This pinion takes a servo motor's torque into the reducer at a robot's elbow. All distances run from the motor's flange face, along its shaft.

- Motor shaft: 16 mm, 26 mm long, M5 thread in its end. A 5 mm key lies from 5 to 19 mm, its top 10 mm from the axis. The motor's pilot stands 3 mm proud.
- Reducer input: a socket for 18 teeth of module 1, from 40 to 51 mm.
- Room: a 38 mm bore before the socket, and a closed wall at 54 mm.
- Torque 2.4 N·m continuous, 7.2 N·m for seconds, in both directions; up to 5,000 rpm, in grease.
- It must come off the shaft again for repairs.
- 1,500 a year.

The torque reverses all day in a toothed socket, so the teeth need a hard skin: 16MnCr5, turned, hobbed, case-hardened and ground.

The teeth run from 43 to 52 mm. They fill 8 mm of the socket and stay 2 mm off the wall. Behind them the neck is 15 mm, just under the 15.5 mm root, and 13 mm long, so a small hob, 32 mm across, runs out before it meets the 27 mm hub. At 7.2 N·m the neck sees only about 11 MPa in shear.

The bore is blind for the slotting tool, so a 4 mm wide groove at its floor, 22 mm across, takes the keyway's end and the chips. The hub keeps 2.5 mm of wall there. An M5 screw through the middle holds the pinion on the shaft; its head is sunk 6 mm into the toothed end and stays clear of the wall.

CAD program (FreeCAD, mm):

```python
"""J3 pinion."""

import math
import FreeCAD as App
import Part
from FreeCAD import Vector

Z = Vector(0, 0, 1)
LEAD_IN = 0.5
BACKLASH = 0.025  # of the module, off each wheel

# motor shaft
shaft, shaft_length, key = 16, 26, 5

# pinion
hub, start, head = 27, 4, 46
module, count, teeth_start, teeth_end = 1, 18, 43, 52
hole, recess = 5.5, 8.5 + 0.5  # M5 end screw and its cap head


def half_tooth(module, count, radius, thinner):
    """Half the angle that a 20 degree involute tooth takes up at a radius."""
    pitch, pressure = module * count / 2, math.radians(20)
    angle = math.acos(min(pitch * math.cos(pressure) / radius, 1))
    return (math.pi * module / 2 - thinner) / (2 * pitch) + math.tan(pressure) - pressure - math.tan(angle) + angle


def gear_face(m, n, z):
    """The outline of a spur gear, with a tooth on +x."""
    pitch = m * n / 2
    low = max(pitch - 0.85 * m, pitch * math.cos(math.radians(20)))
    flank = [(r, half_tooth(m, n, r, BACKLASH * m)) for r in (low, pitch, pitch + m)]
    root = min(flank[0][1] + 0.36 * m / low, 0.94 * math.pi / n)
    flank = [(pitch - 1.25 * m, root), (pitch - 1.11 * m, flank[0][1] + 0.33 * (root - flank[0][1]))] + flank

    def side(j, s):
        angles = [(r, 2 * math.pi * j / n + s * a) for r, a in flank]
        return [Vector(r * math.cos(t), r * math.sin(t), z) for r, t in angles]

    edges = []
    for k in range(n):
        up, down, following = side(k, -1), side(k, 1), side((k + 1) % n, -1)
        edges += [
            Part.Arc(up[0], up[1], up[2]).toShape(),
            Part.Arc(up[2], up[3], up[4]).toShape(),
            Part.LineSegment(up[4], down[4]).toShape(),
            Part.Arc(down[4], down[3], down[2]).toShape(),
            Part.Arc(down[2], down[1], down[0]).toShape(),
            Part.LineSegment(down[0], following[0]).toShape(),
        ]
    return Part.Face(Part.Wire(edges))


tip = module * (count + 2)
neck = module * (count - 3)
hub_end = shaft_length + 4

# How far a DIN 6885 key stands from the axis of the motor's shaft
key_top = shaft / 2 + 0.4 * key

# The groove at the floor of the bore, into which the keyway and its chips run out
relief_width = min(key + 1, 4)
relief = math.ceil(2 * math.hypot(key_top + 0.4, key / 2))
relief_start = shaft_length - relief_width

# Half section (radius, z), with a lead-in at each square outer corner
c = LEAD_IN
section = [
    (shaft / 2, start + c), (shaft / 2 + c, start),
    (hub / 2 - c, start), (hub / 2, start + c),
    (hub / 2, hub_end - c), (hub / 2 - c, hub_end),
    (neck / 2, hub_end), (neck / 2, teeth_start),
    (tip / 2 - c, teeth_start), (tip / 2, teeth_start + c),
    (tip / 2, teeth_end - c), (tip / 2 - c, teeth_end),
    (recess / 2 + c, teeth_end), (recess / 2, teeth_end - c),
    (recess / 2, head), (hole / 2, head),
    (hole / 2, shaft_length), (relief / 2, shaft_length),
    (relief / 2, relief_start), (shaft / 2, relief_start),
]
points = [Vector(r, 0, z) for r, z in section]
profile = Part.Face(Part.makePolygon(points + points[:1]))
# Start the turn in a tooth gap that lies within the keyway, to keep the seam off the faces
profile.rotate(Vector(0, 0, 0), Z, 180 / count)
wheel = profile.revolve(Vector(0, 0, 0), Z, 360)

# Teeth
width = teeth_end - teeth_start
gear = gear_face(module, count, teeth_start).extrude(Z * width)
gaps = Part.makeCylinder(tip / 2 + 1, width, Vector(0, 0, teeth_start)).cut(gear)
wheel = wheel.cut(gaps)

# Keyway
keyway = Part.makeBox(key_top + 0.2, key, shaft_length - 1, Vector(0, -key / 2, 0))
result = wheel.cut(keyway)
Part.show(result)
```
